A camera tilts between two cheeks. This one holds the servo's output still, so that the servo turns the camera. It must come off sideways for assembly. Origin on the tilt axis: x outward, y rearward, z up.

The output shaft is 3.0 mm, ends at x = 14.5 and has a flat 1.1 mm above the axis from x = 11.3. A 1.4 mm screw enters its end. The camera's flank is at x = 11.2. The yoke's top plate and back end at x = 11.5, with their outer faces at z = 15.4 and y = 16.5. Its two bosses end at x = 13.9, at (y, z) = (13.7, 4) and (13.7, 9.4), for 1.4 mm screws.

Beside it, when folded, stands a drum of 15.5 mm radius on a vertical axis at x = 31.5, y = 20. The body's underside is at z = 16.5. Servo torque is at most 0.02 N m. The outside shows. One per craft, 100,000 a year.

The servo's torque is small, so a thin shell will do: ABS, 1.1 mm thick, moulded along the tilt axis and painted.

The cheek starts at x = 11.5, 0.3 mm off the camera. In its middle a 5.2 mm post has a socket with the output's flat. The socket is 3.0 mm deep and a light press fit, round and flat alike 0.02 mm smaller than the shaft, with a 0.3 mm chamfer round its mouth that runs on over the flat and leads the shaft in. The flat takes the torque, and a screw from outside through a 1.1 mm end wall only keeps the shaft in. A socket 0.1 mm larger than the shaft would slip on more easily but wouldn't hold the output still: even a centred shaft could rock about 3° each way before the flat bears, with only the screw's friction against it.

A flat neck runs up and back to the yoke and matches its outer faces. Two 1.6 mm holes there line up with the bosses, whose ends meet the inside of the neck's wall. The neck is only 3.5 mm deep and, seen in plan, stays 1.4 mm from the folded drum. The round boss stands out to x = 20.5, where the drum curves away, and gives the screw's head a deep well.

The model, in CadQuery:

```python
"""Yoke cheek."""

import math
import cadquery as cq

WALL = 1.0
SKIN = 1.1
DRAFT = 1.0
RIB_DRAFT = 0.7
SMALL_CLEAR = 1.6
SMALL_WELL = 3.2
SERVO_FRONT = 10
SPLINE = 3.0
SPLINE_END = SERVO_FRONT + 4.5
CHEEK_X, NECK_X, RING_X, BOSS_X, RING_R, BOSS_R = 11.5, 15.0, 16.2, 20.5, 10.7, 8.2
YOKE_BACK, YOKE_TOP = 16.5, 15.4  # from the tilt axis
YOKE_SCREWS = [(13.7, 4), (13.7, 9.4)]


def neck_section(inset):
    """The neck's outline with rounded corners, moved inward by inset."""
    neck = [cq.Vector(*p) for p in [(0, -7), (YOKE_BACK, -0.5), (YOKE_BACK, YOKE_TOP), (1, YOKE_TOP)]]
    corners = []
    for k, p in enumerate(neck):
        a, b = (p - neck[k - 1]).normalized(), (neck[(k + 1) % len(neck)] - p).normalized()
        corners.append(p + (b - a) * (inset / a.cross(b).z))
    return (
        cq.Sketch()
        .polygon([*corners, corners[0]])
        .vertices(">X and (not >Y)")
        .fillet(max(2.5 - inset, 0.1))
        .reset()
        .vertices(">Y")
        .fillet(max(1.2 - inset, 0.1))
        .reset()
    )


def peg(d, x0, x1, draft=RIB_DRAFT):
    """A round boss or hole of diameter d at x0 on the tilt axis; it narrows toward x1 by the draft."""
    h = x1 - x0
    end = d / 2 - h * math.tan(math.radians(draft))
    return cq.Workplane(obj=cq.Solid.makeCone(d / 2, end, h, cq.Vector(x0, 0, 0), cq.Vector(1, 0, 0)))


def cheek(wall=0.0):
    """The stepped cheek on the +x side of the camera; with wall, the room inside."""
    x0 = CHEEK_X - 1.0 * bool(wall)
    steps = [
        (x0, 0),
        (x0, RING_R - wall),
        (RING_X - wall, RING_R - 0.1 - wall),
        (RING_X - wall, BOSS_R - wall),
        (BOSS_X - 1.2 - wall / 2, BOSS_R - 0.1 - wall),
        (BOSS_X - wall, BOSS_R - 1.4 - wall / 2),
        (BOSS_X - wall, 0),
    ]
    body = (
        cq.Workplane("XY")
        .polyline(steps)
        .close()
        .revolve(360, (0, 0, 0), (1, 0, 0))
        .edges("%CIRCLE")
        .edges(cq.selectors.RadiusNthSelector(-2))  # the ring's outer rim
        .fillet(1.3 - wall)
    )
    height = NECK_X - wall - x0
    less = height * math.tan(math.radians(DRAFT))
    neck = (
        cq.Workplane("YZ", origin=(x0, 0, 0))
        .placeSketch(neck_section(wall), neck_section(wall + less).moved(cq.Location((0, 0, height))))
        .loft(ruled=True)
    )
    return body.union(neck)


def spline(x0, x1, grow=0.0):
    """The servo's output: round with a flat."""
    r, flat = (SPLINE + grow) / 2, SPLINE / 2 - 0.4 + grow / 2
    half = math.sqrt(r**2 - flat**2)
    return (
        cq.Workplane("YZ", origin=(x0, 0, 0))
        .moveTo(-half, flat)
        .threePointArc((0, -r), (half, flat))
        .close()
        .extrude(x1 - x0)
    )


seat = SPLINE_END + SKIN
clearance = cq.Workplane("YZ", origin=(seat - 1.5, 0, 0)).circle(SMALL_CLEAR / 2).extrude(1.6)
yoke_holes = (
    cq.Workplane("YZ", origin=(NECK_X - 2, 0, 0))
    .pushPoints(YOKE_SCREWS)
    .circle(SMALL_CLEAR / 2)
    .extrude(3)
)

result = (
    cheek()
    .cut(cheek(SKIN))
    .union(peg(SPLINE + 2.2, CHEEK_X, BOSS_X - WALL / 2, -RIB_DRAFT))  # socket of the servo's output
    .cut(spline(CHEEK_X - 0.1, SPLINE_END, -0.02))  # a light press fit, so that the output can't rock
    .cut(peg(SPLINE + 0.8, CHEEK_X - 0.1, CHEEK_X + 0.8, 45))  # the chamfer that leads in the shaft and its flat
    .cut(peg(SMALL_WELL, seat, BOSS_X + 1, -RIB_DRAFT))
    .cut(clearance)
    .cut(yoke_holes)
)
```
